A straight-toothed pinion is keyed to a motor shaft of 22 mm and must be kept from creeping off it. The pinion stands 0.5 mm proud of the shaft's end. Its end face is 40 mm across, with a 0.6 mm chamfer at the bore and a keyway that reaches 13.8 mm from the axis. An M6 cap screw, its head 10 mm across and 6 mm high, goes into the shaft's centre thread; design the piece between that head and the pinion. From the pinion's end to the casting's floor there are 10.5 mm. The teeth give no axial thrust, and everything runs in grease. 600 are needed a year.

The screw head is smaller than the shaft, so a disc has to carry its clamp force out to the pinion. I make it 30 mm across: it bears on the pinion from 11.6 to 15 mm radius and still closes the keyway's end by 1.2 mm. Because the pinion stands proud, the disc presses on the pinion and not on the shaft, as long as the screw is tightened gently. The disc spans some 7.5 mm from under the head to the pinion's bore, and at a yield of 200 MPa soft 3 mm sheet gives way there at about 4.4 kN. The usual 10 N m on an M6 pulls about 8 kN and would dish the disc through the 0.5 mm gap onto the shaft. So the screw gets 2 N m, which is about 1.7 kN, and threadlocker on clean threads; with no axial thrust from the teeth that is enough. At 3 mm thick, disc and head take 9 of the 10.5 mm, which leaves 1.5 mm of running clearance. The hole is 6.6 mm for the M6. A flat disc with one hole is laser cut from DC01 sheet, tumbled to remove burrs that would end up in the grease, and zinc plated.

CAD program (CadQuery, mm):

```python
"""Pinion washer."""

import cadquery as cq

CLEAR = {3: 3.4, 4: 4.5, 5: 5.5, 6: 6.6, 8: 9, 10: 11, 12: 13.5, 16: 18}
J1_MOTOR_SHAFT = 22
PLATE_THICK = 3

result = (
    cq.Workplane("XY")
    .circle(J1_MOTOR_SHAFT / 2 + 4)
    .circle(CLEAR[6] / 2)
    .extrude(PLATE_THICK)
)
```
